Close the short ends of the sealing frame in a welded steel control box. Under the lid, two long bars already run along the front and back walls, with 271 mm between their inner faces. Yours go across between them, against the inside of each end wall. A foam gasket 18 mm wide lies on the whole frame, so the tops must be level and the corners unbroken. The lid's screws are all in the long bars; your piece only takes the gasket's pressure. The space below and inward is free for 40 mm. The end wall is 3 mm sheet. The box stands in an oily press shop and gets painted. We use a dozen a year.

The gasket needs a flat seat a little wider than its 18 mm, and the thin end wall needs stiffening where the lid presses. A folded flange would do both, but its bends would leave gaps at the corners, just where the frame must be tight. A solid bar butts cleanly against the long bars and can be welded and dressed level.

I use square bar of 20 mm in S235. It gives the gasket 1 mm of margin on each side and takes up half of the free space.

The length is 271 mm, to fit between the long bars, and that is the only dimension to make: saw, deburr, weld. There are no holes, since the lid is not screwed down here, and so there is no extra path for oil or water past the gasket.

The part in build123d (millimetres):

```python
"""End bar. It lies along y, with the box's front at -y and its top at +z.

y = 0 is the middle of the box's outside depth, so the bar's own middle lies at y = -1.5.
"""

from build123d import *

BOX = (1770, 320, 142)
SHEET_T = 3
GLAND_WALL_T = 6
LID_BAR = 20
BOX_INSIDE = (BOX[0] / 2 - SHEET_T, SHEET_T - BOX[1] / 2, BOX[1] / 2 - GLAND_WALL_T)  # half length, front, back


def block(x0, x1, y0, y1, z0, z1, mode=Mode.ADD):
    with Locations(((x0 + x1) / 2, (y0 + y1) / 2, (z0 + z1) / 2)):
        Box(abs(x1 - x0), abs(y1 - y0), abs(z1 - z0), mode=mode)


with BuildPart() as bar:
    block(-LID_BAR / 2, LID_BAR / 2, BOX_INSIDE[1] + LID_BAR, BOX_INSIDE[2] - LID_BAR, -LID_BAR / 2, LID_BAR / 2)

result = bar.part
```
